Grass must enter a rotary mower's deck at the front, while stones must not fly out there. A flexible curtain closes the gap. It hangs on the deck's front face, 575 mm wide, from five M6 bolts in a level row at 0, 130 and 260 mm either side of the middle. A steel strip 20 mm high, centred on the bolts, clamps it. The front face ends 17 mm below the bolts, and the blades cut 35 mm below them. At the lowest setting the blades run 20 mm above the ground, and the curtain should not drag on level ground even then. It meets wet grass, sun and stubble all day. 300 are needed a year.

The curtain has to hang below the blades yet clear the ground, which lies 55 mm below the bolts at the lowest cut. I let it reach 52 mm below them: 17 mm past the cutting plane and 3 mm off the ground. With 10 mm above the bolts it is 62 mm high.

Natural rubber, 4 mm thick, bends for grass and springs back. The plain grade would crack in sun and ozone, first where the fingers bend, and a lost finger lets stones out. So the sheet must be ordered in a black outdoor grade, with carbon black, antiozonant and wax. Seven slits, 4 mm wide and 36 mm long, divide it into eight fingers, so a tuft lifts one finger and leaves the others closed. The slits stop 6 mm below the clamping strip, which keeps the top in one piece. Five 6.6 mm holes take the bolts. A steel-rule die cuts outline, holes and slits in one stroke, and is cheap enough for 300 a year.

The part in OpenSCAD (millimetres):

```openscad
// Front flap. Flat; its bolts lie along y = 0.

$fn = 96;

CLEAR_6 = 6.6;  // clearance hole, M6
DECK_IN = 575;
FLAP_T = 4;
FLAP_H = 62;
FLAP_BOLTS = [-260, -130, 0, 130, 260];
STRIP_W = 20;
FLAP_SLITS = 7;
FLAP_SLIT = [36, 4];  // depth, width
CORNER_R = 3;

module rounded_rectangle(size, r) {
    offset(r = r)
        square([size[0] - 2 * r, size[1] - 2 * r], center = true);
}

// Round-ended slot along y, centred on the origin
module slot(length, width) {
    hull()
        for (s = [-1, 1])
            translate([0, s * (length - width) / 2])
                circle(d = width);
}

module flap() {
    linear_extrude(height = FLAP_T)
        difference() {
            translate([0, (STRIP_W - FLAP_H) / 2])
                rounded_rectangle([DECK_IN, FLAP_H], CORNER_R);

            for (x = FLAP_BOLTS)
                translate([x, 0])
                    circle(d = CLEAR_6);

            // Slits, open at the lower edge
            for (i = [0 : FLAP_SLITS - 1])
                translate([(i - (FLAP_SLITS - 1) / 2) * DECK_IN / (FLAP_SLITS + 1),
                           STRIP_W / 2 - FLAP_H])
                    slot(2 * FLAP_SLIT[0], FLAP_SLIT[1]);
        }
}

flap();
```
